- Last driving gear of the axis that rolls a welding robot's forearm.
- Play from this gear pair must stay under 0.1 mm at the wire, 590 mm from the wheel's axis.
- Datum: the shoulder of the gearhead shaft. Shaft 16 mm across and 17.5 mm long, with an M5 end thread.
- Its key is 5 mm wide and 2 mm proud, from 1 to 16.5 mm.
- Wheel: module 1.5, 81 teeth, 20°, centre 90 mm away, from 1 to 17 mm; each tooth is 0.0045 mm thin.
- The gearhead can shift slightly to set the mesh.
- Room: 63.4 mm bore, to 21 mm from the shoulder, then a 16 mm well to 24 mm for the end screw's head.
- 34 N m peak, reversing, in grease; 400 a year.

Play decides the fit. A sliding bore would let the key rock at each reversal, so the bore is ground to 15.97 mm and shrunk onto the 16 mm shaft. Without the keyway's loss, the fit gives about 177 MPa of pressure and 145 N m of grip at a friction of 0.12. The keyway only clears the shaft's key. It leaves 0.3 mm over the key, but at the key's own 5 mm width it would have no gap at the sides, and could jam as the warm gear is drawn on. So it is cut to 5 D10, which is 0.03 to 0.08 mm wider, and is drawn at 5.05 mm.

The centre distance gives 2 × 90 / 1.5 − 81 = 39 teeth. Thinned like the wheel's, they leave 0.009 mm at a 60.75 mm radius, or 0.087 mm at the wire.

The gear is 61.5 mm across and 18 mm wide. It overlaps the wheel at both ends and stands 0.5 mm past the shaft, so an end washer can press on it. It is hobbed from 16MnCr5 and case-hardened for the 1.2 kN peak tooth force, and its teeth are then ground to match the wheel's.

CAD program (CadQuery, mm):

```python
"""J4 pinion."""

import math
import cadquery as cq


def polar(r, angle):
    return r * math.cos(math.radians(angle)), r * math.sin(math.radians(angle))


MATCHED = 0.003  # of the module, off each tooth, for this pinion and its wheel, ground and paired: they leave 0.09 of play at the wire
J4_SHRINK = 0.03
KEY_PLAY = 0.05  # the keyway is cut to 5 D10, 0.03 to 0.08 wider than the key, so that it clears both sides


def half_tooth(module, teeth, r, backlash):
    """Half the angle, in degrees, that a 20 degree involute tooth fills at that radius."""
    pitch, involute = module * teeth / 2, lambda a: math.tan(a) - a
    base = pitch * math.cos(math.radians(20))
    return math.degrees((math.pi / 2 - backlash) * module / (2 * pitch) + involute(math.radians(20)) - involute(math.acos(min(base / r, 1))))


def toothed(m, n, high, backlash):
    """The prism of a spur gear, with a tooth on +x."""
    tip = m * (n / 2 + 1)
    root = m * (n / 2 - 1.25)
    foot = m * n / 2 * math.cos(math.radians(20))
    middle = (foot + tip) / 2
    a_foot, a_middle, a_tip = [half_tooth(m, n, r, backlash) for r in (foot, middle, tip)]
    profile = cq.Workplane("XY").moveTo(*polar(foot, -a_foot))
    for k in range(n):
        at = k * 360 / n
        following = (k + 1) * 360 / n - a_foot
        profile = (
            profile
            .threePointArc(polar(middle, at - a_middle), polar(tip, at - a_tip))
            .threePointArc(polar(tip, at), polar(tip, at + a_tip))
            .threePointArc(polar(middle, at + a_middle), polar(foot, at + a_foot))
            .lineTo(*polar(root, at + a_foot))
            .lineTo(*polar(root, following))
            .lineTo(*polar(foot, following))
        )
    return profile.close().extrude(high)


J4_MODULE = 1.5
J4_TEETH = 39
J4_WIDTH = 18
J4_SHAFT = 16
J4_CHAMFER = 0.5

# DIN 6885: the key's width, and how far the keyway stands out from the axis
KEY_WIDTH = 5
KEYWAY_OUT = J4_SHAFT / 2 + 2 + 0.3

bore_r = (J4_SHAFT - J4_SHRINK) / 2
bore = (
    cq.Workplane("XZ")
    .polyline([
        (0, 0),
        (bore_r + J4_CHAMFER, 0),
        (bore_r, J4_CHAMFER),
        (bore_r, J4_WIDTH - J4_CHAMFER),
        (bore_r + J4_CHAMFER, J4_WIDTH),
        (0, J4_WIDTH),
    ])
    .close()
    .revolve(360, (0, 0), (0, 1))
)

keyway = (
    cq.Workplane("XY", origin=(0, 0, -1))
    .box(KEYWAY_OUT, KEY_WIDTH + KEY_PLAY, J4_WIDTH + 2, centered=(False, True, False))
)

result = toothed(J4_MODULE, J4_TEETH, J4_WIDTH, MATCHED).cut(bore).cut(keyway)
```
